We need a friction spring that keeps an objective's iris where the user leaves it. Turning the control sleeve should take 5 to 30 N mm over its 60 degrees, without clicks.

The spring stands on the flat top of the nose, a fixed ring 21 mm in diameter; take that face as zero. The sleeve's seat is 1.0 mm above it. The spring pushes the sleeve up against a flange, so there is friction twice: at the spring, at about 9.5 mm radius, and at the flange, at 9.9 mm. Count on a coefficient of 0.12 with grease.

Inside the spring is a fixed collar of 17.5 mm diameter. Outside it, from 0.15 mm up, is the sleeve's pocket wall, 20.4 mm in diameter.

The gap is not sealed, so a little immersion oil or ethanol may get in. Room temperature, 2,000 a year.

The torque range sets the force. With 0.12 at 9.5 and 9.9 mm radius, 5 N mm needs 5 / (0.12 × 19.4) = 2.1 N, and 30 N mm needs 12.9 N. I aim at 5.5 N, an estimate still to be tested, which gives 13 N mm.

With only 1.0 mm of height, a flat ring bent once across its middle is enough. Two crests touch the sleeve and two ends stand on the nose. Several shallow waves would spring back flat in hard strip; one bend on a 3.2 mm radius, eight thicknesses, stays. The ring is bent 7.5 degrees further than it sits, and that gives the force.

The strip is 0.4 mm thick.  The ring is 17.8 mm inside and 20.1 mm outside, 0.15 mm clear of collar and pocket.

It is laser cut from 301 spring strip, which needs no coating in the open gap, then bent and tumbled.

CAD program (CadQuery, mm):

```python
"""Wave washer. As it sits: crests on X, ends on Y."""

import math
import cadquery as cq

SLEEVE_Z = 11.1         # lower rim of the sleeve, above the objective's tip; the washer itself is drawn from the nose's top as zero
NOSE_TOP = SLEEVE_Z - 0.15          # under the sleeve's rim
POCKET_H = 0.85
WASHER_ID, WASHER_OD, WASHER_T = 17.8, 20.1, 0.4    # a saddle, bent across its middle: two crests run on the sleeve, two ends stand on the nose
CREST_R = 8 * WASHER_T                              # tight enough for the hard strip to keep its bend
WASHER_H = SLEEVE_Z + POCKET_H - NOSE_TOP
WASHER_SLOPE = math.degrees(math.atan2(WASHER_H - WASHER_T, WASHER_OD / 2))


def polar(radius, angle):
    return radius * math.cos(math.radians(angle)), radius * math.sin(math.radians(angle))


reach, drop = polar(WASHER_OD, WASHER_SLOPE)
crest = WASHER_H - WASHER_T
bend_z = crest - CREST_R / math.cos(math.radians(WASHER_SLOPE))     # centre of the bend
under_y, under_z = polar(CREST_R, 90 - WASHER_SLOPE)
top_y, top_z = polar(CREST_R + WASHER_T, 90 - WASHER_SLOPE)
end_y, end_z = polar(WASHER_T, 90 - WASHER_SLOPE)

strip = (
    cq.Workplane("YZ")
    .moveTo(-reach, crest - drop)
    .lineTo(-under_y, bend_z + under_z)
    .threePointArc((0, bend_z + CREST_R), (under_y, bend_z + under_z))
    .lineTo(reach, crest - drop)
    .lineTo(reach + end_y, crest - drop + end_z)
    .lineTo(top_y, bend_z + top_z)
    .threePointArc((0, bend_z + CREST_R + WASHER_T), (-top_y, bend_z + top_z))
    .lineTo(-reach - end_y, crest - drop + end_z)
    .close()
    .extrude(WASHER_OD, both=True)
)
ring = (
    cq.Workplane("XY")
    .circle(WASHER_OD / 2)
    .circle(WASHER_ID / 2)
    .extrude(2 * WASHER_H, both=True)
)
washer = strip.intersect(ring)

result = washer
```
